In the nose of a drone, a plate must carry the propeller's motor on four M3 posts that stand 30 mm to each side of the shaft and 16 mm above and below it. The motor, Ø55, is fixed from behind by four M3 screws on a 25 mm circle, its shaft end needs clearance, its three leads leave 20.5 mm to one side in a seal that fits a Ø14 hole, and its cooling air must get out to the rear. It pulls with at most 126 N and twists with 2.7 N m, the space around the plate is 73 mm wide and 77 mm high, and 400 are needed a year for damp air.

A flat 3 mm plate of 6061 does the job, cut by laser, tumbled and anodised against the damp. At 70 × 42 mm it leaves 3.3 mm of metal outside the post holes.

The weakest section runs through the shaft hole, Ø9, and the two air notches. There 21 mm of width remains. Half the pull, 63 N, acts 21 mm from the nearer motor screws: 1,333 N mm over 31.5 mm³ gives 42 MPa, far below the alloy's 276 MPa yield. The 2.7 N m of torque puts only 20 N sideways on each post.

The notches, 16 mm wide and 6 mm deep, lie behind the motor and let its air through. The Ø14 lead hole is repeated on the other side, so the plate has no wrong way round.

The model, in CadQuery:

```python
"""Motor plate."""

import math
import cadquery as cq

M3_CLEAR = 3.4
NOSE_PLATE = 3
MOTOR_POSTS = [(y, z) for y in (-30, 30) for z in (-16, 16)]
WIRE_BORE = 14
PHASE_HOLE = (20.5, 0)
SHAFT_HOLE_D = 9
MOTOR_SCREWS = [(12.5 * math.cos(a), 12.5 * math.sin(a)) for a in (math.radians(45 + 90 * k) for k in range(4))]  # 4 x M3 on the 25 circle

SIDES = (1, -1)

plate = (
    cq.Workplane("XY")
    .rect(70, 42)
    .extrude(NOSE_PLATE)
    .edges("|Z")
    .fillet(5)
)

holes = (
    cq.Workplane("XY")
    .pushPoints(MOTOR_POSTS + MOTOR_SCREWS)
    .circle(M3_CLEAR / 2)
    .extrude(NOSE_PLATE)
)
bores = (
    cq.Workplane("XY")
    .circle(SHAFT_HOLE_D / 2)
    .extrude(NOSE_PLATE)
    .pushPoints([(s * PHASE_HOLE[0], 0) for s in SIDES])
    .circle(WIRE_BORE / 2)
    .extrude(NOSE_PLATE)
)
vents = (
    cq.Workplane("XY")
    .pushPoints([(0, s * 21) for s in SIDES])
    .rect(16, 12)
    .extrude(NOSE_PLATE)
    .edges("|Z")
    .fillet(4)
)  # the motor's air leaves here

result = plate.cut(holes).cut(bores).cut(vents)
```
